The back half of a talking toy's head, 200,000 a year. Datum: head centre on the seam; x left, y rearward, z up. The back may bulge to y 22.

- Front shell: spigots 3.6 × 1 at (x, z) = (±12, 14) and (±8.8, −13), ready for 2 × 6 screws.
- Cells: three LR44 (11.6 × 5.4) in a row along x, centred at y 10.9, z −2.8. A sprung contact at each end, 9.2 wide, backs at x ±9.8, with a 2.2 lug toward −y for soldering.
- Door: 21 × 13.4 plus a 5.6 wide ear, inner face at y 16.8; two hooks 2.2 × 1.1 at its lower edge, x ±2.7; a 1.7 screw at z 6.6, thread 3.4 long, tip at y 9.7.
- Speaker: 20 × 4, facing back at y 3, z 7.5.
- Circuit board: back face at y −6. It passes on a 50 N push on the face.
- Neck: 7 mm ball at z −15.5, with O-ring.
- Ear hubs: 9 square, at x ±16.4.

This shell is mostly a frame for other things, so I mould it in ABS with all seats facing along y. Core and cavity then form everything without slides.

The cell bay has 1.9 mm walls. The contacts stand in grooves, and between the grooves' shoulders it is 16.6 mm long for a 16.2 mm stack. In a fall the cells land on plastic before they can crush the springs.

The door screw's pilot is 1.35 mm and begins under a funnel, so the whole thread can back out while the screw stays in the door. Two slots take the hooks.

A ring rib seats the speaker in 20.2 mm, and nine 1.3 mm holes let the sound out above the door. Four posts end 0.1 mm behind the board. At 50 N each carries on average 12.5 N through a section of 1.8 × 2.4 mm, about 3 MPa. They run into the speaker's ring and the bay's walls, which keeps them short. A small clip holds the leads off the seam.

CAD program (CadQuery, mm):

```python
"""Head rear."""

import math
import cadquery as cq

LEFT = 1
RIGHT = -1
FRONT = -1
REAR = 1
ALONG_X, ALONG_Y, ALONG_Z = cq.Plane.named("YZ"), cq.Plane((0, 0, 0), (-1, 0, 0), (0, 1, 0)), cq.Plane.named("XY")
DRAFT = 1
SKIN_DRAFT = 1.5
PIN_DRAFT = 0.75
HEAD_Z = 92
NECK_Z = 76.5
BALL_D = 6
NECK_BALL_D = 7
PLAY = 0.2
SEAT_PLAY = 0.1
RING_BORE = 4.5
ANKLE_RING_BORE = 3.5
BALL_LIFT, RING_RAMP, RING_RAMP_ANGLE = 0.19, 0.5, 35  # the ring lifts its ball against the lip
SOCKETS = {"neck": (NECK_BALL_D, RING_BORE, 6, 32, 4.6), "ankle": (BALL_D, ANKLE_RING_BORE, 5.2, 24, 3.2)}  # ball, ring, lip, the mouth's flare, far opening
SOCKET_BACK = 3.2
SOCKET_WALL = 1.4
NECK_SOCKET_W = {FRONT: 9.8, REAR: 12}
NECK_SLOT = (0.3, 1.6)
CLEAR_D = 2.2
SPIGOT_D = 3.6
WELL_D = 4.1
WELL_BOSS_D = 6.4
SMALL_SCREW_D = 1.7
SMALL_PILOT_D = 1.35
WELL_FLOOR = 1.4
SPIGOT_L = 1
DOOR_SCREW_L = 8.5
DOOR_THREAD_L = 3.4
HEAD_WALL = 1.5
BAND = [(0, -15.4), (6, -15.1), (10.5, -13.8), (13.3, -10.5), (14.5, -4), (15.1, 5), (15.2, 13), (14.6, 17.6), (12.8, 20.8), (9.5, 22.4), (5, 22.9), (0, 23)]
CHEEKS = [(0, -19), (5, -18.6), (10, -17.2), (14.2, -14.6), (17.2, -10.3), (18.6, -4), (19.3, 3), (19.2, 9), (18.2, 13.8), (15.3, 17), (10, 18.6), (0, 19)]
BAND_DEPTH, BAND_FULL = {FRONT: 19.8, REAR: 21}, {FRONT: (4.6, 4.2, 2.6), REAR: (4.6, 3.8, 3.3)}
CHEEK_DEPTH, CHEEK_FULL = {FRONT: 16.3, REAR: 18.4}, {FRONT: (3, 3.8, 3.2), REAR: (4.4, 2.6, 4.2)}
TEMPLE_X, TEMPLE_LEAN = 16.4, 3.5
HEAD_SCREWS = [(x * side, z) for x, z in ((12, 14), (8.8, -13)) for side in (LEFT, RIGHT)]
EAR_HUB = 9
BOARD_Y = -7
BOARD_T = 1
BACKSTOP_X, BACKSTOP_Z, BACKSTOP_W, BACKSTOP_H = 8.3, (15.5, -9), 1.8, 2.4
LEAD_CLIP_Z = -7
LEAD_CLIP_GAP = 1.1
LEAD_CLIP_T = 1.1
LEAD_CLIP_W = 2.4
LEAD_CLIP_Y = -0.6
CELL_Z = -2.8
BAY_L, BAY_W, BAY_FLOOR, BAY_FLOOR_T, BAY_WALL, CELL_STOP = 19.6, 12, 5, 1.2, 1.9, 1.5
DOOR_Y = 16.8
DOOR_LAP = 0.7
DOOR_SCREW_Z = 6.6
DOOR_EAR_D = 5.6
DOOR_SEAT = 18.2
HOOK_X = 2.7
HOOK_W = 2.2
HOOK_T = 1.1
CONTACT_W = 9.2
CONTACT_SLOT = 0.6
CONTACT_LAP = 0.7
LUG_W = 2.2
SPEAKER_D = 20
SPEAKER_Y = 3
SPEAKER_Z = 7.5
SPEAKER_RING_D = 22.6
SOUND_HOLE_D, SOUND_PITCH, SOUND_ROWS = 1.3, 3, ((12, 5), (14.5, 4))


def tan(degrees):
    return math.tan(math.radians(degrees))


def whole(half):
    """A closed outline from its right half."""
    return [*half, *((-u, v) for u, v in half[-2:0:-1])]


def spaced(outline, inset=0.0, count=36):
    """Points at even steps on the smooth curve through an outline, moved inward by inset."""
    curve = cq.Edge.makeSpline([cq.Vector(*p) for p in outline], periodic=True)
    spots = [(curve.positionAt(k / count), curve.tangentAt(k / count)) for k in range(count)]
    return [(p.x - inset * t.y, p.y + inset * t.x) for p, t in spots]


def loop(plane, points, height, arcs=2):
    """A smooth closed wire through evenly spaced points, at a height over the plane."""
    ring = [plane.toWorldCoords((u, v, height)) for u, v in points] * 2
    way = lambda k: ((ring[k + 1] - ring[k - 1]) * 8 - (ring[k + 2] - ring[k - 2])) * (1 / 12)
    step = len(points) // arcs
    return cq.Wire.assembleEdges([
        cq.Edge.makeSpline(ring[k:k + step + 1], tangents=[way(k), way(k + step)], parameters=list(range(step + 1)), scale=False)
        for k in range(3, len(points) + 3, step)
    ])


def dome(plane, outline, depth, full, pole=0.0, wall=0.0, sections=12):
    """A cushion lofted from an outline on the plane to its crown over (0, pole). full: 2 is elliptic, 5 nearly square. With wall: the room inside it."""
    points, way, depth = spaced(outline, wall), math.copysign(1, depth), abs(depth) - wall
    sizes = wide, low, high = max(u for u, v in points), pole - min(v for u, v in points), max(v for u, v in points) - pole
    mean = (depth + wide) / 2
    full = [1 / (0.5 - math.log2(((mean + wall) * 2 ** (0.5 - 1 / n) - wall) / mean)) for n in full]  # an even wall at the corners too
    left = lambda h, n, size: (1 - (h / depth) ** n) ** (1 / n) * (size - h * tan(SKIN_DRAFT))
    heights = [(depth - 0.02) * (1 - (1 - k / 500) ** 3) for k in range(501)]
    profile = [(h, left(h, full[0], wide)) for h in heights]
    run = [0]
    for a, b in zip(profile, profile[1:]):
        run.append(run[-1] + math.dist(a, b))
    wires = []
    for k in range(sections + 1):
        h = max(height for height, length in zip(heights, run) if length <= run[-1] * k / sections + 1e-9)
        side, below, above = (left(h, n, size) for n, size in zip(full, sizes))
        wires.append(loop(plane, [(u * side / wide, pole - below + (v - pole + low) * (below + above) / (low + high)) for u, v in points], way * h))
    return cq.Solid.makeLoft(wires)


def post(plane, at, d, start, end, draft=0.0):
    """A round boss or hole of diameter d at start, which widens toward end by draft (narrows, if negative)."""
    base, length = cq.Plane(plane.toWorldCoords((*at, start)), plane.xDir, plane.zDir * math.copysign(1, end - start)), abs(end - start)
    solid = cq.Solid.makeCone(d / 2, d / 2 + length * tan(draft), length) if draft else cq.Solid.makeCylinder(d / 2, length)
    return solid.moved(cq.Location(base))


def block(plane, at, w, h, r, start, end, draft=0.0):
    """The same for a rectangle with corner radius r."""
    grow = abs(end - start) * tan(max(draft, 0))
    wide_end, slim_end = (end, start) if draft > 0 else (start, end)
    base = cq.Plane(plane.toWorldCoords((*at, wide_end)), plane.xDir, plane.zDir * math.copysign(1, slim_end - wide_end))
    outline = cq.Sketch().rect(w + 2 * grow, h + 2 * grow)
    if r:
        outline = outline.vertices().fillet(r + grow)
    return cq.Workplane(base).placeSketch(outline).extrude(abs(end - start), taper=abs(draft)).val()


def group(solids):
    """Several solids on one workplane, to cut or join together."""
    return cq.Workplane().newObject(solids)


def socket(joint, plane, z, way):
    """The room of a ball between two halves: its seat, the mouth with a lip all round, the far opening, and the ramp that takes the O-ring in as the halves close."""
    ball_d, _, lip_d, flare, far_d = SOCKETS[joint]
    middle, lip = z - way * BALL_LIFT, z + way * math.sqrt(ball_d ** 2 - lip_d ** 2) / 2
    seat = cq.Workplane(cq.Plane((0, 0, middle), plane.yDir * -1, plane.zDir)).sphere((ball_d + PLAY) / 2).val()
    mouth = post(ALONG_Z, (0, 0), lip_d - tan(flare), lip - way * 0.5, lip + way * 3.5, flare)
    ring_side = cq.Workplane(origin=(0, 0, z + way * (0.4 - 10))).box(20, 20, 20)
    ramps = [ring_side.intersect(cq.Workplane(obj=post(plane, (0, middle), ball_d + PLAY + 2 * RING_RAMP, 0, half * 1.2, -RING_RAMP_ANGLE))).val() for half in (1, -1)]
    return [seat, mouth, post(ALONG_Z, (0, 0), far_d, z, z - way * (SOCKET_BACK + 0.6)), *ramps]


def well(plane, at, way, face=0.0, spigot_d=SPIGOT_D, clear_d=CLEAR_D, well_d=WELL_D):
    """What a screw needs in the half that takes its head: a nest for the other half's spigot, a clearance hole and a well."""
    nest, seat = face + SPIGOT_L + 0.15, face + SPIGOT_L + WELL_FLOOR
    return [post(plane, at, spigot_d + PLAY, way * (face - 0.5), way * nest),
            post(plane, at, clear_d, way * (nest - 0.5), way * (seat + 0.5)),
            post(plane, at, well_d, way * seat, way * 24, PIN_DRAFT)]


TEMPLE = cq.Location((TEMPLE_X, 0, 0), (0, 1, 0), TEMPLE_LEAN)
NECK_DROP = NECK_Z - HEAD_Z
DOOR_PILOT_Y = DOOR_SEAT - DOOR_SCREW_L + DOOR_THREAD_L
DOOR_BOSS_Y = DOOR_PILOT_Y - DOOR_THREAD_L - 0.6
DOOR_W, DOOR_H = BAY_L + 2 * DOOR_LAP, BAY_W + 2 * DOOR_LAP
SOUND_HOLES = [((k - (count - 1) / 2) * SOUND_PITCH, z) for z, count in SOUND_ROWS for k in range(count)]


def band(half, wall=0.0):
    """The middle of the head: face bezel, crown and back."""
    return dome(ALONG_Y, whole(BAND), half * BAND_DEPTH[half], BAND_FULL[half], 0, wall)


def cheeks(half, wall=0.0):
    return dome(ALONG_Y, whole(CHEEKS), half * CHEEK_DEPTH[half], CHEEK_FULL[half], 0, wall)


def head_body(half, wall=0.0):
    """Band and cheeks as one, with a flat on each temple for the ear cap."""
    temple = TEMPLE * cq.Location((-wall, 0, 0)) * cq.Location((0, 0, 0), (0, 0, 1), half * 0.6) * cq.Location((0, 0, 0), (0, 1, 0), 90)
    outside = cq.Workplane().box(80, 80, 20, centered=(True, True, False)).val().moved(temple)
    return cq.Workplane(obj=band(half, wall)).union(cheeks(half, wall)).cut(outside).cut(outside.mirror("YZ"))


def head_seam_cuts():
    """What both shells have along their seam: the neck's socket and a notch for each ear's hub."""
    notch = block(ALONG_X, (0, 0), EAR_HUB + PLAY, EAR_HUB + PLAY, 2, -HEAD_WALL - 1, 1).moved(TEMPLE)
    return [*socket("neck", ALONG_Y, NECK_DROP, -1), notch, notch.mirror("YZ")]


def neck_rib(half):
    """It carries half of the neck's socket. A slot cores it out between the lip and the O-ring's track."""
    width, (high, low) = NECK_SOCKET_W[half], NECK_SLOT
    rib = block(ALONG_Y, (0, NECK_DROP + SOCKET_BACK - 5), width, 10, 1.5, 0, half * 24, PIN_DRAFT)
    return cq.Workplane(obj=rib).cut(group([block(ALONG_Y, (0, NECK_DROP - (high + low) / 2), width - 2 * SOCKET_WALL, low - high, 0, 0, half * 24, -0.5)]))


def door_shape(grow, start, end, draft):
    """The battery door's outline, with the ear for its screw."""
    plate = block(ALONG_Y, (0, CELL_Z), DOOR_W + 2 * grow, DOOR_H + 2 * grow, 1.2 + grow, start, end, draft)
    ear = block(ALONG_Y, (0, DOOR_SCREW_Z - DOOR_EAR_D / 2), DOOR_EAR_D + 2 * grow, 2 * DOOR_EAR_D + 2 * grow, DOOR_EAR_D / 2 + grow - 0.3, start, end, draft)
    return cq.Workplane(obj=plate).union(group([ear])).val()


def hook_slots():
    return [block(ALONG_Y, (side * HOOK_X, CELL_Z - BAY_W / 2 - 0.9), HOOK_W + 0.3, 2.4, 0, DOOR_Y + HOOK_T + 0.15, 2, PIN_DRAFT) for side in (LEFT, RIGHT)]


def back_openings():
    """The cell bay, the door's recess, the pilot of its screw under a funnel into which the thread backs out, and the sound holes.
    The contacts stand in grooves, whose shoulders stop the cells in a fall."""
    return [block(ALONG_Y, (0, CELL_Z), BAY_L - 2 * CELL_STOP, BAY_W, 0.4, BAY_FLOOR, 24, PIN_DRAFT),
            block(ALONG_Y, (0, CELL_Z), BAY_L - CONTACT_SLOT, CONTACT_W - 2 * CONTACT_LAP, 0, BAY_FLOOR, 24, PIN_DRAFT),
            *(block(ALONG_Y, (side * (BAY_L - CONTACT_SLOT) / 2, CELL_Z), CONTACT_SLOT, CONTACT_W + PLAY, 0, BAY_FLOOR, DOOR_Y + 0.5, 0.5) for side in (LEFT, RIGHT)),
            door_shape(0.12, DOOR_Y, 24, 2),
            post(ALONG_Y, (0, DOOR_SCREW_Z), SMALL_PILOT_D, DOOR_PILOT_Y + 0.5, DOOR_BOSS_Y, -PIN_DRAFT),
            post(ALONG_Y, (0, DOOR_SCREW_Z), SMALL_SCREW_D + 2 * PLAY, DOOR_PILOT_Y, DOOR_Y + 0.5, 8),
            *(post(ALONG_Y, at, SOUND_HOLE_D, DOOR_Y - 2, 24, DRAFT) for at in SOUND_HOLES)]


def backstops(end):
    """Four posts behind the board. They shut in window, baffle and board, and take a push or a fall on the face."""
    tip = BOARD_Y + BOARD_T + SEAT_PLAY
    return [block(ALONG_Y, (side * BACKSTOP_X, z), BACKSTOP_W, BACKSTOP_H, 0.5, tip, end, 0.5) for side in (LEFT, RIGHT) for z in BACKSTOP_Z]


far = 24
ring = (
    cq.Workplane(obj=post(ALONG_Y, (0, SPEAKER_Z), SPEAKER_RING_D, SPEAKER_Y - 2, far, PIN_DRAFT))
    .cut(group([post(ALONG_Y, (0, SPEAKER_Z), SPEAKER_D + 0.2, 0, SPEAKER_Y)]))
    .cut(group([post(ALONG_Y, (0, SPEAKER_Z), SPEAKER_D - 1, 0, far, -PIN_DRAFT)]))
)

clip = [(side * (LEAD_CLIP_GAP + LEAD_CLIP_T) / 2, LEAD_CLIP_Z) for side in (LEFT, RIGHT)]  # it keeps the leads off the seam and their pull off the lugs
room = (
    head_body(REAR, HEAD_WALL)
    .cut(neck_rib(REAR))
    .cut(ring)
    .cut(group(backstops(far)))
    .cut(group([block(ALONG_Y, (0, CELL_Z), BAY_L + 2 * BAY_WALL, BAY_W + 2 * BAY_WALL, 2, BAY_FLOOR - BAY_FLOOR_T, far, PIN_DRAFT)]))
    .cut(group([block(ALONG_Y, (0, DOOR_SCREW_Z - 2), DOOR_EAR_D + 2.4, DOOR_EAR_D + 6.4, 3.6, DOOR_Y - 1.5, far, PIN_DRAFT)]))
    .cut(group([block(ALONG_Y, (0, DOOR_SCREW_Z - 1.5), DOOR_EAR_D - 0.6, DOOR_EAR_D + 2.4, 2.4, DOOR_BOSS_Y, DOOR_Y, PIN_DRAFT)]))
    .cut(group([block(ALONG_Y, at, LEAD_CLIP_T, LEAD_CLIP_W, 0.4, BAY_FLOOR, LEAD_CLIP_Y, -0.5) for at in clip]))
)
for x, z in HEAD_SCREWS:
    tied = (x + math.copysign(2, x), z) if z > 0 else (x, z - 2)
    room = room.cut(group([block(ALONG_Y, tied, WELL_BOSS_D + 4 * (z > 0), WELL_BOSS_D + 4 * (z < 0), 3, 0, far, PIN_DRAFT)]))

lug_slots = [block(ALONG_Y, (side * (BAY_L / 2 - 0.5), CELL_Z), 1, LUG_W + PLAY, 0, BAY_FLOOR - 2, BAY_FLOOR + 1) for side in (LEFT, RIGHT)]
result = (
    head_body(REAR)
    .cut(room)
    .union(group(backstops(0)))
    .cut(group([cut for at in HEAD_SCREWS for cut in well(ALONG_Y, at, REAR)]))
    .cut(group(head_seam_cuts()))
    .cut(group(back_openings()))
    .cut(group(hook_slots()))
    .cut(group(lug_slots))
)
```
